We need a soft packer between a battery and the cover above it, to hold the battery down when the pack is turned over. The battery weighs 2.5 kg and has two packers. Its top is flat ABS. The cover presses with four parallel ribs, each 60 mm long and 1.5 mm thick, at 3.5 mm pitch. Their tips stand 4.1 mm above a nominal battery; the battery's 65 mm height varies by 2 %, so the gap runs from 2.8 to 5.4 mm. The packer must be under pressure over that whole range, and must stay in place on the battery while the cover is lowered. Conditions: 0 to 40 °C, up to five years. Quantity: eight in a pack, 320,000 a year.

The gap varies by 2.6 mm, so the part must be much softer than the cover and thicker than the largest gap. I choose self-adhesive foam, 6 mm thick. At the nominal gap it is squeezed by 1.9 mm, or 32 %. At 5.4 mm it still has 10 %, and at 2.8 mm it reaches 53 %. A 5 mm pad would hang loose over the thinnest battery.

The four ribs span 3 x 3.5 + 1.5 = 12 mm and are 60 mm long, so the pad is 60 x 12 mm and is pressed from edge to edge. With the pack upside down, two pads share 25 N. The ribs bear on only half of each pad, 4 x 1.5 x 60 = 360 mm², so the foam under their tips carries 25 N over 720 mm², about 35 kPa. On the battery's side the load spreads towards the full 1,440 mm², about 17 kPa. How much the foam sets over five years is to be tested.

The outline is a plain rectangle with 1 mm corners, cut on a steel-rule die. The adhesive face holds it on the battery until the cover is closed.

The part in OpenSCAD (millimetres):

```openscad
// Foam pad.

$fn = 96;

label_r = 1;
pad = [60, 12, 6];

module sheet(length, width, thickness) {
    linear_extrude(height = thickness)
        offset(r = label_r)
            square([length - 2 * label_r, width - 2 * label_r], center = true);
}

sheet(pad[0], pad[1], pad[2]);
```
